This piece leads cooling water from a stainless tube in a motor's stator into the rear shield. Take the tube's end face as zero. The tube is 12 outside and 10.2 inside. The shield has a 16 mm bore in line with it, with a 1 mm lead-in. In the short motors the bore starts at 39.5; in the long one it starts at 35.5 and ends at 50.5. For 9 mm ahead of the bore the casting leaves a passage of 18.

The joint to the tube must be permanent. The shield is pushed on later, blind, and must come off again. Water is at 6 bar at most, up to 10 l/min, treated against rust. A leak would reach the winding. One piece should serve all motors; we need 1,800 a year.

One end has to be joined for good and the other has to slide, so I turn a stepped tube from 316 bar. It matches the stainless tube and can be brazed to it.

The first 8 mm is 10 in diameter and enters the tube with 0.1 a side for the braze; a shoulder stops it at the tube's end. The middle is 12, and the head is 15.92 for a close slide in the 16 bore.

Both motor lengths share only the stretch from 40.5 to 50.5, after the lead-in. I put two O-ring grooves there, centred at 42.5 and 46, and end the nipple at 49. The grooves are 13.6 in diameter, so a 1.5 cord is squeezed from 1.5 to 1.2, or 20%. The first ring backs up the second, which meets the water.

The through bore is 8, which gives 3.3 m/s at 10 l/min and still leaves 1 mm of wall in the brazed end.

CAD program (build123d, mm):

```python
"""Water nipple."""

from build123d import *

LEAD_IN = 0.5
SLIP = 0.02
TUBE_D = 12
RETURN_D = 10
SOCKET_LEN = 8
NIPPLE_D, NIPPLE_LEN, NIPPLE_HEAD, NIPPLE_BORE = 16, 49, 12, 8
NIPPLE_GROOVE_D, NIPPLE_GROOVE_W, NIPPLE_GROOVES = 13.6, 2, (NIPPLE_LEN - 6.5, NIPPLE_LEN - 3)  # the first O-ring stays dry behind the second; the water has a rust inhibitor


def outline(points, plane=Plane.XZ):
    """A polygon; a third number chamfers that corner, or rounds it if negative."""
    with BuildSketch(plane) as sketch:
        Polygon(*[point[:2] for point in points], align=None)
        for u, v, size in (point for point in points if len(point) == 3):
            corner = sketch.vertices().sort_by_distance((u, v, 0))[0]
            if size > 0:
                chamfer(corner, size)
            else:
                fillet(corner, -size)
    return sketch.sketch


def turned(points):
    with BuildPart() as part:
        revolve(outline(points), Axis.Z)
    return part.part


def ring(inner, outer, z0, z1):
    return turned([(inner, z0), (outer, z0), (outer, z1), (inner, z1)])


def cut(tool, places):
    with Locations(*places):
        add(tool, mode=Mode.SUBTRACT)


def up(*zs):
    return [Pos(0, 0, z) for z in zs]


def nipple_profile():
    head_r, head_z = NIPPLE_D / 2 - 2 * SLIP, NIPPLE_LEN - NIPPLE_HEAD
    return [(RETURN_D / 2, -SOCKET_LEN, 0.3), (RETURN_D / 2, 0), (TUBE_D / 2, 0), (TUBE_D / 2, head_z - 2), (head_r, head_z), (head_r, NIPPLE_LEN, LEAD_IN)]


with BuildPart() as part:
    revolve(outline([(NIPPLE_BORE / 2, -SOCKET_LEN), *nipple_profile(), (NIPPLE_BORE / 2, NIPPLE_LEN)]), Axis.Z)
    cut(ring(NIPPLE_GROOVE_D / 2, NIPPLE_D, -NIPPLE_GROOVE_W / 2, NIPPLE_GROOVE_W / 2), up(*NIPPLE_GROOVES))

result = part.part
```
